- One long side of a gearbox sump. It joins the floor plate to a bearing bar that carries two output shafts.
- Datum: top of the floor plate, at mid-length.
- The bar's underside is 213.2 mm up. The bar is 616 mm long.
- End walls meet the inner face from 287 mm outward, at both ends. Two outside ribs stand at ±152.4 mm.
- The gear mesh lifts the bar with up to 6 kN. The two shafts can also push it outward with up to 4 kN each, 308 mm up.
- Holds hot polyglycol oil, up to 100 °C, at no pressure. The room is dusty.
- Fitters check the filling level here, through a port closed by an R 1/4 taper plug. Oil at rest should stand about 130 mm up.
- 25 reducers a year, one wall in each.

This is a flat plate, 616 × 213.2 mm, laser-cut from 12 mm S235 and welded in oil-tight all round. At 25 a year a cut plate needs no tooling.

The upward pull is trivial: 6,000 N over 616 × 12 mm is 0.8 MPa. Sideways thrust governs. If the wall stood alone, without ribs or end walls, 8,000 N × 308 mm / (616 × 12² / 6) would bend it to 167 MPa at the floor, still below the 235 MPa yield.

The thickness also gives the level plug about seven turns of thread, so the port needs no welded boss. Its centre is 136 mm above the floor plate, which puts the lower edge of the opening at the 130 mm oil level: when oil just runs out, the sump is full. The port is tapped after welding, so heat can't distort the thread.

The model, in build123d:

```python
"""Front wall, drawn lying on its outer face: X runs along it from mid-length, Y up it from the top of the floor plate.

SPLIT_Z and the height in LEVEL_PORT count from the underside of the floor plate, BASE_T lower.
"""

from build123d import *

INCH = 25.4
SPLIT_Z = 13 * INCH
PIPE_1_4 = 13.16
BASE_T = 22
WALL_T = 12
BAR_L = 616
BAR_H = 95
WALL_H = SPLIT_Z - BAR_H - BASE_T
LEVEL_PORT = (0, 158)
FRONT_PORTS = [(LEVEL_PORT, PIPE_1_4)]
ports = FRONT_PORTS

with BuildPart() as wall:
    Box(BAR_L, WALL_H, WALL_T, align=(Align.CENTER, Align.MIN, Align.MIN))
    for (y, z), d in ports:
        with Locations((y, z - BASE_T)):
            Hole(d / 2)

result = wall.part
```
